An optical encoder has two round boards of 36 mm, 8 mm apart, with a glass code disc turning between them; the part wanted here spaces the boards, keeps dust off the disc and holds the light source in line. Heights count from the lower board. The disc is 26 mm in diameter and lies from 1.5 to 2.5 mm. The emitter hangs from the upper board at 11 mm radius and 120 degrees: a can of 4.7 mm diameter and 4.9 mm length, with a 5.4 mm rim 0.3 mm thick at the board. M2 screws pass through at 15.6 mm radius and 60, 180 and 300 degrees. Pin strips between the boards reach out to 16.5 mm radius, and wires run outside 18.5 mm. It gets up to 90 °C hot. Yearly need: 10,000.

One moulded ring does all three jobs. PBT with 30% glass keeps its size at 90 °C, and the height of 8 mm sets the distance between the boards.

The wall is 36 mm outside, flush with the boards, and 1.2 mm thick at the top. That leaves 0.3 mm to the pin strips and closes the disc's room all round. Three posts in the wall take the screws' clamping force from board to board.

A bridge 7.6 mm wide reaches in from the wall to the emitter. It is 3.5 mm deep, so it ends at 4.5 mm, 2 mm above the disc. Its hole narrows from 4.8 to about 4.73 mm, so the can drops in easily and is centred at the bottom. A 5.6 mm recess, 0.5 mm deep, takes the rim. The bridge is cored out beside the emitter, because a thick lump there would sink and pull the hole out of place.

The model, in build123d:

```python
"""Emitter holder."""

from math import cos, radians, sin
from build123d import *

DRAFT = 1
STOCK = 0.5  # depth of the recess for the emitter's rim
ENCODER_D = 36
POST_R = 15.6
POST_D = 4.2
POST_ANGLE = 60
POST_HOLE_D = 2.2
HOLDER_H, HOLDER_WALL = 8, 1.2
RETAINER_W, RETAINER_T = 7.6, 3.5
TRACK_R, TRACK_ANGLE = 11, 120
EMITTER_D = 4.7
EMITTER_RIM_D = 5.4


def polar(radius, angle):
    return radius * cos(radians(angle)), radius * sin(radians(angle))


THIRDS = (0, 120, 240)
POSTS = [polar(POST_R, POST_ANGLE + angle) for angle in THIRDS]
TRACK = polar(TRACK_R, TRACK_ANGLE)


def rounded_outline(corners):
    """A face inside corners (x, y) or (x, y, radius)."""
    with BuildSketch() as outline:
        with BuildLine():
            FilletPolyline(*[corner[:2] for corner in corners], radius=[sum(corner[2:]) for corner in corners], close=True)
        make_face()
    return outline.sketch


def half_section(points):
    """The half section (radius, z) of a round piece."""
    return Plane.XZ * rounded_outline(points)


def discs(places, diameter, z=0):
    with BuildSketch(Plane.XY.offset(z)) as sketch:
        with Locations(*places):
            Circle(diameter / 2)
    return sketch.sketch


outside = ENCODER_D / 2
top = Plane.XY.offset(HOLDER_H)
with BuildPart() as holder:
    revolve(half_section([(outside - HOLDER_WALL + 0.1, 0), (outside - 0.1, 0), (outside, HOLDER_H), (outside - HOLDER_WALL, HOLDER_H)]))
    extrude(discs(POSTS, POST_D + 0.2, HOLDER_H), -HOLDER_H, taper=0.6 * DRAFT)
    reach = outside - HOLDER_WALL / 2 - TRACK_R
    with BuildSketch(top):
        with PolarLocations(TRACK_R + reach / 2, 1, TRACK_ANGLE):
            SlotCenterToCenter(reach, RETAINER_W)
        Circle(outside - HOLDER_WALL / 2, mode=Mode.INTERSECT)
    extrude(amount=-RETAINER_T, taper=DRAFT)
    with BuildSketch(top):  # cored out beside the emitter
        with PolarLocations(TRACK_R + 4.7, 1, TRACK_ANGLE):
            RectangleRounded(1.8, RETAINER_W - 2.6, 0.6)
    extrude(amount=-RETAINER_T, taper=DRAFT, mode=Mode.SUBTRACT)
    extrude(discs(POSTS, POST_HOLE_D + 0.2, HOLDER_H), -HOLDER_H, taper=0.6 * DRAFT, mode=Mode.SUBTRACT)
    extrude(discs([TRACK], EMITTER_D + 0.1, HOLDER_H), -RETAINER_T, taper=0.6 * DRAFT, mode=Mode.SUBTRACT)
    extrude(discs([TRACK], EMITTER_RIM_D + 0.2, HOLDER_H), -STOCK, mode=Mode.SUBTRACT)

result = holder.part
```
